This cap closes the spring chamber of a vacuum slit unit and backs the coil spring that returns the width plunger; the fitter screws it in by hand. On the housing's flat, which is the datum, it meets an M14 × 1 thread and, in the first 2.1 mm, a 16.3 mm recess with a 14 × 1.5 mm O-ring that seals on the cap's outside, its mouth widened to 17.1 mm. The spring is 10 mm across; its inner end moves between 10.25 and 17.75 mm below the flat, where the spring must be 23.75 and 31.25 mm long and pushes with 59 and 37 N, at pressures from 1 bar to 10⁻⁶ mbar, in 60 units a year.

The spring's length fixes the depth: 23.75 − 10.25 puts the cap's floor 13.5 mm above the flat. The cap is therefore a hollow turning, 15 mm high outside, in 6061-T6. It is anodised, with the sealing fit and the vacuum side masked.

Below the shoulder come 2.1 mm of plain 14 mm diameter for the O-ring, which the recess squeezes to 1.15 mm, or 23%. A relief of 12.6 mm follows, so that the thread can run out clear of the seal, and then 5.9 mm of thread.

The relief is the thinnest ring, with 1.05 mm of wall round the 10.5 mm bore. At 59 N it carries 59/38 ≈ 1.6 MPa. The bore leaves 0.25 mm round the spring and keeps it upright.

The 19 mm shoulder covers the mouth of the recess and seats on the flat. The head widens to 21 mm for the fingers.

The part in OpenSCAD (millimetres):

```openscad
// Spring cap. Seats the return spring; the head has a fine straight knurl.

$fn = 96;

RING_DEPTH = 2.1;
CAP_D = 21;
CAP_H = 15;
CAP_KNURL_L = 6.5;
CAP_NECK_D = 19;
CAP_THREAD = 14;
CAP_NOSE = 10;
CAP_RELIEF_D = 12.6;
CAP_RELIEF_L = 2;
CAP_BORE = 10.5;
CAP_FLOOR = 13.5;

// Corners are [diameter, z]
CAP_STEM = [
    [CAP_THREAD - 1.4, -CAP_NOSE],
    [CAP_THREAD, 0.7 - CAP_NOSE],
    [CAP_THREAD, 0],
    [CAP_NECK_D, 0],
    [CAP_NECK_D, CAP_H - CAP_KNURL_L],
    [CAP_D, CAP_H - CAP_KNURL_L + 1]
];
CAP_TOP = [
    [CAP_D, CAP_H - 0.8],
    [CAP_D - 1.6, CAP_H]
];

module turned(corners) {
    rotate_extrude()
        polygon([for (c = corners) [c[0] / 2, c[1]]]);
}

module sleeve(bore, d, start, end) {
    turned([[bore, start], [d, start], [d, end], [bore, end]]);
}

difference() {
    turned(concat(
        [[CAP_BORE, -CAP_NOSE]],
        CAP_STEM,
        CAP_TOP,
        [[0, CAP_H], [0, CAP_FLOOR], [CAP_BORE, CAP_FLOOR]]
    ));
    sleeve(CAP_RELIEF_D, CAP_D, -RING_DEPTH - CAP_RELIEF_L, -RING_DEPTH);
}
```
